The speed governor of a clockwork bird has a level worm that runs at up to 2,600 rpm under a brass plate 2 mm thick, with its axis 2.7 mm below the plate's underside. This post carries one end of it. The worm's pivot is 1.12 mm in diameter, its tip stops 0.7 mm short of the post's upright axis, and a loose 1.2 mm steel ball beyond the tip takes a thrust of up to 3.2 N. The worm's shoulder runs 3 mm from the post's axis, so the post must stay inside that. The worm's other bearing is 17.5 mm away, and the pivot binds if the post turns in the plate by more than about 2 degrees. The plate may be pierced, and its top is free there. Yearly need: 150.

The post must carry a thrust at almost no radius and must not turn. I make it from brass bar, 5.5 across, which leaves 0.25 to the worm's shoulder, and 5.2 long below the plate.

A blind 1.2 hole goes in from the worm's side at 2.7 down, 3 deep to its full diameter. The drill's cone centres the ball, so the thrust rubs close to the axis, and about 2 mm of brass stays behind it.

A round stud alone could twist as its nut is tightened. The post therefore has a 3.16 square, 1 high, for a 3.2 square hole. The 0.02 on each side lets it turn by 0.02 / 1.6, or 0.7 degrees, well inside the 2 allowed. Above the square an M3 stud passes through the plate for a nut.

The part in CadQuery (millimetres):

```python
"""Thrust post. Its blind hole holds the ball and the worm's short pivot."""

import cadquery as cq

RUN = 0.04  # off the post's square, so that it enters the plate's square hole
LEAD_IN = 0.3
UPPER_Z = 56
PILLAR_STUD = 5.2
WORM_Z = 53.3
WORM_PIVOT_D = 1.2
THRUST_DEPTH = 3
WORM_POST_D = 5.5
WORM_POST_H = 5.2
POST_SQUARE, POST_SQUARE_H, POST_SQUARE_D = 3.2, 1, 4.5  # keys each post in the plate, to 0.7 degrees


def stepped(start, *steps, edge=LEAD_IN):
    """Half of a stepped shaft from z = start: each step is (diameter, the z where it ends), and every outer corner is chamfered."""
    radii, heights = [0, *(d / 2 for d, _ in steps), 0], [start, *(z for _, z in steps)]
    points = [(0, start)]
    for k in range(1, len(steps) + 1):
        r, low, high = radii[k], heights[k - 1], heights[k]
        first, last = (min(edge, (r - radii[n]) / 3, (high - low) / 4) for n in (k - 1, k + 1))
        points += [(r - first, low), (r, low + first)] if first >= 0.05 else [(r, low)]
        points += [(r, high - last), (r - last, high)] if last >= 0.05 else [(r, high)]
    points.append((0, heights[-1]))
    return cq.Workplane("XZ").polyline(points).close()


def worm_post_blank():
    half = stepped(-WORM_POST_H, (WORM_POST_D, 0), (POST_SQUARE_D, POST_SQUARE_H), (2.3, POST_SQUARE_H + 1.4), (3, PILLAR_STUD))
    return half.revolve(360, (0, 0, 0), (0, 1, 0))


def thrust_bore(d, depth):
    """The room that a twist drill leaves, to its full diameter at that depth."""
    return (
        cq.Workplane("XZ", origin=(WORM_POST_D / 2, 0, WORM_Z - UPPER_Z))
        .polyline([(1, 0), (1, d / 2), (-depth, d / 2), (-depth - 0.3 * d, 0)])
        .close()
        .revolve(360, (0, 0, 0), (1, 0, 0))
    )


def keyed_post(*bores):
    """Hangs under the upper plate by a square and a stud; the bores go across it."""
    around_square = (
        cq.Workplane("XY")
        .circle(WORM_POST_D)
        .rect(POST_SQUARE - RUN, POST_SQUARE - RUN)
        .extrude(POST_SQUARE_H)
    )
    post = worm_post_blank().cut(around_square)
    for bore in bores:
        post = post.cut(bore)
    return post


result = keyed_post(thrust_bore(WORM_PIVOT_D, THRUST_DEPTH))
```
